- One of four equal weights that shake a stone screen at 970 rpm, 985 rpm when empty.
- Unbalance: 5.0 kg m with three steel trim plates fitted, which supply 0.8 kg m. At 985 rpm the pull is 5.0 x 103² = 53 kN.
- Datum: the back of the 230 mm seal ring that the weight bears on, outward positive.
- Shaft: 99.97 mm in diameter from -2 to +55 mm, with a 28 x 16 x 50 mm key on the side opposite the unbalance. A 130 mm collar clamps the weight from outside and must not touch the shaft.
- Trim plates: 19 mm thick together, radii 160 to 239.5 mm, 110 degrees, held by three M16 screws on a 400 mm circle, 36 degrees apart. A loose plate must not fly out.
- Room: radius 275 mm, out to +97 mm. Fixed screw heads reach -4 mm, out to 188 mm radius.
- Dusty, greasy surroundings; 160 a year.

Unbalance grows with the cube of radius, so the iron goes into a 130 degree fan of 260 mm radius. A fan 53 mm thick gives 7200 x 0.053 x 2/3 x 0.26³ x sin 65° = about 4.1 kg m. The trim plates and a lip at the rim bring the rest.

Grey iron, sand cast with 1.5 degrees of draft, makes this bulky shape cheaply. The stress is low: 53 kN through the two sides of the 180 mm hub, about 4400 mm², averages 12 MPa.

The block is 57 mm long at the bore, 2 mm past the shaft's step, so the collar clamps iron and not the shaft. Only a 160 mm boss, 4 mm high, bears on the seal ring. It also holds the fan 8 mm clear of the fixed screw heads.

A lip 22 mm high stands outside the 19 mm stack of trim plates, starting at 240 mm radius. A loose plate lands on it.

CAD program (CadQuery, mm):

```python
"""Eccentric block. z = 0 is the boss that bears on the labyrinth ring; the lip would catch a trim plate that came loose."""

import math

import cadquery as cq

BLOCK_FROM, BLOCK_TO, BLOCK_R, BLOCK_ARC, BLOCK_HUB_D, BLOCK_BORE = 118, 175, 260, 130, 180, 100
BLOCK_T = BLOCK_TO - BLOCK_FROM
BLOCK_BOSS_D, BLOCK_BOSS_H, BLOCK_LIP_R, BLOCK_LIP_H, BLOCK_CORNER_R = 160, 4, 240, 22, 15
TRIM_PCD = 400
TRIM_PITCH = 36
BLOCK_KEY = (28, 16, 50, 10, 6.4)
LEAD = 2
DRAFT = 1.5


def polar(radius, angle):
    return (radius * math.cos(math.radians(angle)), radius * math.sin(math.radians(angle)))


def trim_screws():
    return cq.Workplane("XY").polarArray(TRIM_PCD / 2, -90 - TRIM_PITCH, TRIM_PITCH, 3, fill=False)


def fan_outline():
    """A sector that hangs toward -y from the round hub."""
    left, right = -90 - BLOCK_ARC / 2, -90 + BLOCK_ARC / 2
    hub_r = BLOCK_HUB_D / 2
    return (
        cq.Sketch()
        .arc((0, 0), BLOCK_R, left, BLOCK_ARC)
        .segment(polar(BLOCK_R, right), polar(hub_r, right))
        .arc((0, 0), hub_r, right, 360 - BLOCK_ARC)
        .segment(polar(hub_r, left), polar(BLOCK_R, left))
        .assemble()
        .vertices()
        .fillet(BLOCK_CORNER_R)
        .reset()
    )


def keyed_bore(d, key, depth):
    """A hub's bore with its keyway toward +y."""
    keyway = cq.Workplane("XY").box(key[0], d / 2 + key[4], depth, centered=(True, False, False))
    return cq.Workplane("XY").circle(d / 2).extrude(depth).union(keyway)


def block_body():
    """Hub and fan up to the top of the lip, drafted from the parting on their back."""
    return (
        cq.Workplane("XY", origin=(0, 0, BLOCK_BOSS_H))
        .placeSketch(fan_outline())
        .extrude(BLOCK_T + BLOCK_LIP_H - BLOCK_BOSS_H, taper=DRAFT)
    )


boss = cq.Workplane(obj=cq.Solid.makeCone(BLOCK_BOSS_D / 2, BLOCK_BOSS_D / 2 + BLOCK_BOSS_H, BLOCK_BOSS_H))
lip_recess = cq.Workplane("XY", origin=(0, 0, BLOCK_T)).circle(BLOCK_LIP_R).extrude(BLOCK_LIP_H)
lead = cq.Workplane(obj=cq.Solid.makeCone(BLOCK_BORE / 2 + LEAD, BLOCK_BORE / 2, LEAD))

result = (
    block_body()
    .union(boss)
    .cut(lip_recess)
    .cut(lead)
    .cut(keyed_bore(BLOCK_BORE, BLOCK_KEY, BLOCK_T))
    .cut(trim_screws().circle(16 / 2).extrude(BLOCK_T))  # tapped M16; they also take an eye bolt
)
```
